Four plastic rollers on a hand-pushed floor roller need a common axle that stays still while they turn. Work from the middle of the yoke that holds it.

The yoke's two legs are 5 mm thick, with their outside faces 118.5 mm either side of the middle. The near leg has a 16.5 mm round hole. The far one is the same but with a straight side 6.75 mm above centre, and the axle goes in from the near side. Two rollers run between the legs and one outside each leg, all with 16.5 mm bores. Each outer roller takes 97 mm from its leg to the face where a washer stops it. The washers are 25 x 1.5 mm, held on the axle's ends by M6 x 12 screws. The outer pair needs 3 mm of end play in total with the screws tight.

At worst the floor pushes up with 460 N, spread evenly over all four rollers. No grease; wet adhesive and wash water get in. 1,500 a year.

Bright C45 bar, 16 mm h9, drops into the 16.5 mm bores with its diameter left as drawn. It only needs sawing, facing, tapping and one milled flat, then zinc plate against the water. Bending at a leg stays under 25 MPa, even where the flat is cut.

The length sets the end play: 237 mm over the legs, twice 97 mm for the outer rollers, plus 3 mm makes 434 mm. The washers clamp on the bar's ends and never squeeze a roller.

The flat is 1.5 mm deep, 6.5 mm from centre, and passes the far hole's straight side with 0.25 mm to spare before coating. It runs 108 mm from the end, because it has to slide in through that leg and still reach 4.5 mm past its inner face. It faces up; the rollers bear on the underside.

The screws enter 10.5 mm. The thread is 17 mm deep and the tap hole 21 mm, so they can't bottom. Chamfers of 1 mm lead the bar through the rollers.

The model, in CadQuery:

```python
"""Axle."""

import cadquery as cq

ROLLER_L = 110
HUB_H = 1
RECESS_DEPTH = 14
END_PLAY = 3  # of each pair; takes up the scatter of the bent yoke, its coat and 20 K of warmth without fitting
AXLE_D = 16  # h9 bright bar
AXLE_CHAMFER = 1
FLAT_DEPTH, FLAT_L = 1.5, 108  # keys the axle in the far leg; it faces up, where the rollers do not bear
SCREW_D = 6
THREAD_DEPTH = 17
TAP_DRILL_D, TAP_DRILL_DEPTH = 5, 21
YOKE_T = 5
YOKE_INSIDE = 2 * (ROLLER_L + 2 * HUB_H) + END_PLAY
YOKE_W = YOKE_INSIDE + 2 * YOKE_T
AXLE_L = YOKE_W + 2 * (HUB_H + ROLLER_L - RECESS_DEPTH) + END_PLAY  # the washers clamp on the axle, clear of the rollers

axle = (
    cq.Workplane("XY")
    .circle(AXLE_D / 2)
    .extrude(AXLE_L / 2, both=True)
    .edges("%CIRCLE")
    .chamfer(AXLE_CHAMFER)
)
for end in (">Z", "<Z"):
    axle = axle.faces(end).workplane().hole(SCREW_D, THREAD_DEPTH)
    axle = axle.faces(end).workplane().hole(TAP_DRILL_D, TAP_DRILL_DEPTH)

flat = (
    cq.Workplane("XY")
    .box(AXLE_D, 2 * FLAT_DEPTH, FLAT_L, centered=(True, True, False))
    .translate((0, AXLE_D / 2, -AXLE_L / 2))
)
axle = axle.cut(flat)

result = axle
```
